Below the pad bearing of a sander, dust must be kept out of a 28 mm pocket that orbits at up to 12,000 rpm. Starting from the bearing's lower face as datum, a bore circlip's groove begins 1.8 mm down, and this part has to fill that gap so that the circlip holds the bearing's outer ring; it must also hold a 1 mm thick felt ring against the spindle's 15.5 mm neck, which turns independently, above a 17.5 mm spindle flange. Up to 40 N pushes the bearing away from it, and 1,000 are needed a year.

This is a spacer and a seal holder in one. I turn it from free-cutting steel 11SMnPb30 and zinc plate it.

- It is 1.8 mm thick, to fill the space between bearing and circlip, and 27.9 mm across, so it slides into the pocket.
- A recess in the upper face, 24 mm across and 1 mm deep, takes the felt's full thickness. The rim outside it, 1.95 mm wide, bears on the bearing's outer ring.
- The floor under the felt is 0.8 mm thick.
- The bore is 16.5 mm, which leaves 0.5 mm all round the neck, so only felt touches the spindle.
- That bore is smaller than the 17.5 mm flange, so the washer goes on from the bearing's end before the bearing is pressed on.

CAD program (build123d, mm):

```python
"""Seal washer. z = 0 is its underside, which lies on the circlip; the bearing's lower face, the brief's datum, is at z = 1.8."""

from build123d import *

PAD_BEARING = (12, 28, 12)
SEAL_WASHER_T, SEAL_WASHER_BORE, SEAL_RECESS_D, SEAL_RECESS = 1.8, 16.5, 24, 1


def half_section(points):
    """The half section of a round piece, from its (radius, height) corners."""
    with BuildSketch(Plane.XZ) as section:
        with BuildLine():
            Polyline(*points, close=True)
        make_face()
    return section.sketch


SEAL_WASHER_R = PAD_BEARING[1] / 2 - 0.05
SEAL_WASHER_INSIDE = [(SEAL_RECESS_D / 2, SEAL_WASHER_T), (SEAL_RECESS_D / 2, SEAL_WASHER_T - SEAL_RECESS), (SEAL_WASHER_BORE / 2, SEAL_WASHER_T - SEAL_RECESS), (SEAL_WASHER_BORE / 2, 0)]

with BuildPart() as ring:
    revolve(half_section([(SEAL_WASHER_R, 0), (SEAL_WASHER_R, SEAL_WASHER_T), *SEAL_WASHER_INSIDE]), Axis.Z)

result = ring.part
```
